- Forms the flat middle of a dining table's top. Solid-wood edge strips, 45 mm wide, surround it and bring the top to 2,120 x 900 mm.
- Dowels, 10 x 40 mm, enter half their length, 11 mm below the upper face: seven at 310 mm pitch in each long edge and three at 210 mm in each end, centred.
- Rests on a frame whose long members are 706 mm apart inside.
- From the panel's centre, two loose 10 mm locating pins rise 13.5 mm into the underside at x = ±320, y = 0.
- Sixteen 4 mm hold-down screws reach 16.5 mm into the underside: at x = ±150, ±450 and ±750 with y = ±328, and at x = ±943 with y = ±110.
- Carries 800 N anywhere. Must stay flat in a heated room.
- Both faces will be veneered.
- 60 a year.

Seasonal movement decides the material. Solid boards 810 mm wide would swell and cup, so I use plywood, sawn to 2,030 x 810 mm.

At 22 mm thick it leaves about 6 mm of wood above and below each 10.1 mm dowel hole. For stiffness I take a 600 mm wide strip spanning 706 mm, at 6,000 N/mm²: 800 x 706³ / (48 x 6,000 x 532,400) = 1.8 mm of sag.

The edge holes are 21 mm deep, 1 mm more than half a dowel. They are jigged from the upper face, so any variation in thickness falls underneath. The two locating holes are 10.8 mm wide, because they must meet pins set by several other joints, and 15 mm deep. The screw pilots are 2.8 mm wide and 17 mm deep, and stop short of the show side. The faces stay bare for the veneers.

CAD program (CadQuery, mm):

```python
"""Top panel."""

from math import radians, tan
import cadquery as cq

TOP_L = 2120
TOP_W = 900
CORE_T = 22
LIP_W = 45  # width of the solid edge strips
PANEL_L, PANEL_W = TOP_L - 2 * LIP_W, TOP_W - 2 * LIP_W
DOWEL_DOWN = 11  # jigged from the upper faces, so the plywood's tolerance falls underneath, outside the frame
DOWEL_Z = CORE_T - DOWEL_DOWN
DOWEL_D, DOWEL_L, GLUE = 10, 40, 0.1
DOWEL_HOLE = (DOWEL_D + GLUE, DOWEL_L / 2 + 1)
SIDE_DOWELS = [310 * k for k in range(-3, 4)]
END_DOWELS = [210 * k for k in range(-1, 2)]
LEG_X = 965
LEG_Y = 350
BLOCK = 92
APRON_T = 38
SETBACK = 5
APRON_OUT = BLOCK / 2 - SETBACK - APRON_T / 2  # leg's axis to the middle of the apron
INNER_X, INNER_Y = LEG_X + APRON_OUT - APRON_T / 2, LEG_Y + APRON_OUT - APRON_T / 2
RAIL_X = 320
LINE_UP = 0.8  # play in holes that must meet across several joints
LOCATE = 14  # the locating pins stand so far into the finished top: 0.5 in the lower veneer, 13.5 in the panel
BUTTON_L = 50
BUTTON_T = 18
TONGUE_L = 14
BUTTON_GAP = 7
BUTTON_BODY = BUTTON_L - TONGUE_L
SIDE_BUTTONS, END_BUTTONS = [300 * (k - 2.5) for k in range(6)], [-110, 110]
BUTTON_SCREW = (4, 35, 4.5, 2.8)
SIDES = (-1, 1)


def drill(plane, points, d, depth):
    """Holes going down from the points on a plane; each ends in the drill's point."""
    point = d / 2 / tan(radians(59))
    bore = (
        cq.Workplane("XZ")
        .polyline([(0, 0), (d / 2, 0), (d / 2, -depth), (0, -depth - point)])
        .close()
        .revolve(360, (0, 0, 0), (0, 1, 0))
        .val()
    )
    return cq.Workplane(plane).pushPoints(points).eachpoint(lambda loc: bore.moved(loc), True)


BUTTON_IN = BUTTON_GAP + BUTTON_BODY / 2
BUTTONS = [
    *[(s * (INNER_X - BUTTON_IN), y) for s in SIDES for y in END_BUTTONS],
    *[(x, s * (INNER_Y - BUTTON_IN)) for s in SIDES for x in SIDE_BUTTONS],
]

panel = cq.Workplane("XY").box(PANEL_L, PANEL_W, CORE_T, centered=(True, True, False))

for s in SIDES:
    side = cq.Plane(origin=(0, s * PANEL_W / 2, DOWEL_Z), xDir=(1, 0, 0), normal=(0, s, 0))
    end = cq.Plane(origin=(s * PANEL_L / 2, 0, DOWEL_Z), xDir=(0, 1, 0), normal=(s, 0, 0))
    panel = panel.cut(drill(side, [(x, 0) for x in SIDE_DOWELS], *DOWEL_HOLE))
    panel = panel.cut(drill(end, [(y, 0) for y in END_DOWELS], *DOWEL_HOLE))

underside = cq.Plane(origin=(0, 0, 0), xDir=(1, 0, 0), normal=(0, 0, -1))
panel = panel.cut(drill(underside, [(s * RAIL_X, 0) for s in SIDES], DOWEL_D + LINE_UP, LOCATE + 1))
panel = panel.cut(drill(underside, BUTTONS, BUTTON_SCREW[3], BUTTON_SCREW[1] - BUTTON_T))

result = panel
```
